A link is needed to keep the rear axle of a driverless parcel vehicle centred under its chassis while the axle moves up and down. Two bought ball ends, whose eyes are 306 mm apart, finish it; measured from each eye's centre, their right-hand M12 shanks reach 54 mm along the link, and a 6 mm locking nut needs the space from 30 to 36 mm. When a rear wheel strikes a kerb the link is pulled or pushed with 2.8 kN. It hangs in road spray, and 100 are needed a year.

The ball ends let the link carry only pull and push, so a plain round bar does the job. I saw 18 mm C45 bar to 234 mm, which fills the space between the two locking nuts, and zinc plate it.

Each end has an M12 thread 25 mm deep. The shanks enter 18 mm, one and a half diameters, and the rest leaves room to screw them further in when the axle is centred.

The thread sets the diameter. Round it remain 3 mm of wall, or 141 mm² of steel, and 2,800 N put 20 MPa on that. A 14 mm bar would leave only 1 mm. Buckling is no concern: an 18 mm bar over 306 mm stands about 114 kN.

The model, in CadQuery:

```python
"""Panhard rod. The origin is the eye of its first rod end."""

import cadquery as cq

RAIL_X = 160
ROD_END_NECK = 36
ARM_ENDS = ((45, 245), (203, 574))
PANHARD_Y = 455
PANHARD_X = ARM_ENDS[0][0] + (ARM_ENDS[1][0] - ARM_ENDS[0][0]) * (PANHARD_Y - ARM_ENDS[0][1]) / (ARM_ENDS[1][1] - ARM_ENDS[0][1])


def turned(profile):
    """(radius, z) points revolved about z."""
    return cq.Workplane("XZ").polyline(profile).close().revolve(360, (0, 0, 0), (0, 1, 0))


PITCH = {3: 0.5, 4: 0.7, 5: 0.8, 6: 1, 8: 1.25, 10: 1.5, 12: 1.75, 16: 2}


def tap_drill(d):
    return round(d - PITCH[d] + 0.01, 1)


def tapped(d, depth):
    """A blind tapped hole up from z = 0, with the drill's run-out and point."""
    core, end = tap_drill(d) / 2, depth + 3 * PITCH[d]
    return turned([(0, 0), (d / 2, 0), (d / 2, depth), (core, depth), (core, end), (0, end + 0.6 * core)])


far = PANHARD_X + RAIL_X - ROD_END_NECK
result = (
    cq.Workplane("XY", origin=(0, 0, ROD_END_NECK))
    .circle(18 / 2)
    .extrude(far - ROD_END_NECK)
    .cut(tapped(12, 25).translate((0, 0, ROD_END_NECK)))
    .cut(tapped(12, 25).rotate((0, 0, 0), (1, 0, 0), 180).translate((0, 0, far)))
)
```
